A telescopic drive shaft turns a robot's tool. Two guide rods hang from its upper half, and a tube slides between them. This part ties the rods' lower ends together and guides the tube.

Datum: shaft axis, at the part's underside; z up, in mm.

- Guide rods: 5 diameter, at x ±12.5, ending at z 2. Each has flats for M4 set screws at z 6 and 20, those of the rod at x −12.5 facing −y and the other's +y.
- Tube: 7.94 diameter, on the axis. It slides in a plastic bush, 11 outside and 13 long, with a groove for a 2 mm pin round its middle, 2.5 wide and 0.8 deep.
- Below, the tube carries a joint of 14 diameter with a 2 mm rubber washer. At full closure the joint's top reaches z 10 and the washer must stop.
- At 2 N·m shaft torque each rod tilts in its seat with about 7 N·m, in opposite senses.
- Dry room; 30 a year.

Stroke is gained by letting the joint run up inside the block. From below, a 15 mm well, 12 mm deep, takes the 14 mm joint. Its roof stops the rubber washer with the joint's top at z 10.

Above the well comes a 2 mm shelf with an 8.6 mm hole for the tube, then the 11 mm seat for the 13 mm bush. Together they make the height of 27 mm. A cross hole for a 2 mm pin meets the bush's groove, so the sliding tube can't drag the bush out.

The rods' tilting load asks for long seats. They are reamed 25 mm deep and end on a 2 mm floor, which sets the rods' height. Each rod has two set screws, 14 mm apart. The plan is 38 × 18.5 mm and leaves 4 mm outside the rods and 2.5 mm between rod and well. I mill it from 6061 aluminium and ream all upper seats in one set-up, so the rods stay parallel to the tube.

The part in CadQuery (millimetres):

```python
"""Lower block."""

import cadquery as cq

BLOCK = (38, 18.5)
BLOCK_R = 4
GUIDE_PITCH = 25
GUIDE_D = 5
LOWER_BLOCK_HEIGHT = 27
LOWER_BLOCK_SCREWS = (6, 20)
LOWER_BLOCK_FLOOR, YOKE_WELL, TUBE_WAY = 2, (15, 12), 8.6  # the tube's joint runs up into the well
TUBE_BUSH_D = 11
TUBE_BUSH_LENGTH = 13
BUSH_PIN = 2
TUBE_BUSH_PIN_LENGTH = 14
TUBE_BUSH_PIN_X, TUBE_BUSH_Z = -TUBE_BUSH_D / 2 - 0.4, LOWER_BLOCK_HEIGHT - TUBE_BUSH_LENGTH
LEAD_IN = 0.4
PRESS_FIT = 0.02


def reamed(d, depth):
    """The sizes of a hole with a lead-in at its mouth, as cskHole takes them."""
    return d, d + 2 * LEAD_IN, 90, depth


def shaft_block(height):
    return cq.Workplane("XY").box(*BLOCK, height, centered=(True, True, False)).edges("|Z").fillet(BLOCK_R)


front = cq.Workplane("XZ", origin=(0, -BLOCK[1] / 2, 0))
back = cq.Workplane("ZX", origin=(0, BLOCK[1] / 2, 0))

block = (
    shaft_block(LOWER_BLOCK_HEIGHT)
    .copyWorkplane(cq.Workplane("XY", origin=(0, 0, LOWER_BLOCK_HEIGHT)))
    .pushPoints([(0, 0)])
    .cskHole(*reamed(TUBE_BUSH_D, TUBE_BUSH_LENGTH))
    .pushPoints([(0, 0)])
    .hole(TUBE_WAY, LOWER_BLOCK_HEIGHT)
    .pushPoints([(-GUIDE_PITCH / 2, 0), (GUIDE_PITCH / 2, 0)])
    .cskHole(*reamed(GUIDE_D, LOWER_BLOCK_HEIGHT - LOWER_BLOCK_FLOOR))
    .copyWorkplane(cq.Workplane(cq.Plane((0, 0, 0), (1, 0, 0), (0, 0, -1))))
    .pushPoints([(0, 0)])
    .cskHole(*reamed(*YOKE_WELL))
)

# over the two guide rods: one is worked from each side
block = (
    block.copyWorkplane(front)
    .pushPoints([(-GUIDE_PITCH / 2, z) for z in LOWER_BLOCK_SCREWS])
    .hole(4, BLOCK[1] / 2)
    .copyWorkplane(back)
    .pushPoints([(z, GUIDE_PITCH / 2) for z in LOWER_BLOCK_SCREWS])
    .hole(4, BLOCK[1] / 2)
    .pushPoints([(TUBE_BUSH_Z + TUBE_BUSH_LENGTH / 2, TUBE_BUSH_PIN_X)])
    .hole(BUSH_PIN - PRESS_FIT, TUBE_BUSH_PIN_LENGTH + 2)
)

result = block
```
